- Screw that holds a jack's lowering valve shut and backs off to let the load down.
- Datum: lower end of the housing's straight 8 mm bore, just above the ball seat; heights upward.
- Ball: 6 mm, on a 4 mm throat; its top is at 4.5 mm. Oil below it reaches 81 MPa.
- Housing: 8 mm bore to 9 mm, with an oil outlet at 2.5 mm; 10 mm bore to 22.5 mm; M12 × 1.25 thread from 26 to 43 mm.
- Knob: 76 mm across, with a 10 mm hole from 44.5 to 58 mm and a 4 mm cross pin at 49 mm.
- Travel: two turns up to open; 2 mm further down as the seat wears.
- Oil at tank pressure must not leak out past the stem.
- 1,500 a year, used with wet hands.

The ball is pushed up by 81 × 12.6 = 1,020 N. On an M12 thread that takes roughly 0.2 × 1,020 × 12 = 2.4 Nm to hold, which fingers manage on a 76 mm knob. The stem is turned from C45 and zinc plated.

The tip is 7 mm across in the 8 mm bore, so the oil can pass beside it. Above it a 9.9 mm land carries an O-ring of 1.5 mm cord in a groove 7.6 mm across, which squeezes it by 20 %. The groove lies 14 to 16 mm above the datum and stays within the 10 mm bore through both the opening and the wear travel.

The thread runs from 29 to 44 mm, above the seal, so it stays out of the oil. The plain 9.9 mm end slides into the knob and has a 4 mm cross hole for its pin. The brief's knob, with its underside at 44.5 mm, lands on the housing's top at 43 mm after 1.5 mm of wear travel, 0.5 mm short of the 2 mm needed, and the valve could then no longer be screwed shut. I therefore ask the knob's designer to recess it 1 mm deeper from below, so that its 10 mm hole starts at 45.5 mm. That allows 2.5 mm of travel, 0.5 mm more than needed, and leaves 1.5 mm of metal under the knob's pin hole. The stem is drawn for that knob, with its pin hole at 49 mm.

CAD program (CadQuery, mm):

```python
"""Release stem. The brief's datum lies at z = 294."""

from math import radians, sqrt, tan
import cadquery as cq

RELEASE_SEAT = 294
RELEASE_SPARE = 2
STEM_THREAD = (323, 338)
STEM_TOP = 351
STEM_RING_Z = 308
KNOB_PIN_Z = 343
POINT = 140  # drill points. A ball seat is the edge of a throat in one, and is coined with its ball at assembly


def cone(d):
    """Length of a drill's point."""
    return d / 2 / tan(radians(POINT / 2))


def seated(ball, throat, bore):
    """Height of a ball's centre over the end of its bore when it sits on the throat."""
    return sqrt(ball**2 - throat**2) / 2 - cone(bore - throat)


RELEASE_BALL = RELEASE_SEAT + seated(6, 4, 8)


def spun(*steps):
    """Half section through (diameter, z) points, to revolve about z."""
    return cq.Workplane("XZ").polyline([(d / 2, z) for d, z in steps]).close()


def shank(d, z0, z1, chamfer0=0.5, chamfer1=0.5):
    """(diameter, z) points of a length of shaft with chamfered ends."""
    return [*[(d - 2 * chamfer0, z0)] * bool(chamfer0), (d, z0 + chamfer0), (d, z1 - chamfer1), *[(d - 2 * chamfer1, z1)] * bool(chamfer1)]


def groove(d, root, z, width):
    return [(d, z), (root, z), (root, z + width), (d, z + width)]


tip, land = RELEASE_BALL + 3, STEM_RING_Z - 4 + RELEASE_SPARE
stem = (
    spun((0, tip), *shank(7, tip, land - 0.5, 0.5, 0), (8.9, land - 0.5), (9.9, land), *groove(9.9, 7.6, STEM_RING_Z, 2), (9.9, STEM_THREAD[0]),
         (12, STEM_THREAD[0] + 1), (12, STEM_THREAD[1] - 1), *shank(9.9, STEM_THREAD[1], STEM_TOP, 0, 0.5), (0, STEM_TOP))  # M12 x 1.25
    .revolve(360, (0, 0, 0), (0, 1, 0))
    .cut(cq.Workplane("YZ", origin=(0, 0, KNOB_PIN_Z)).circle(2).extrude(10, both=True))
)

result = stem
```
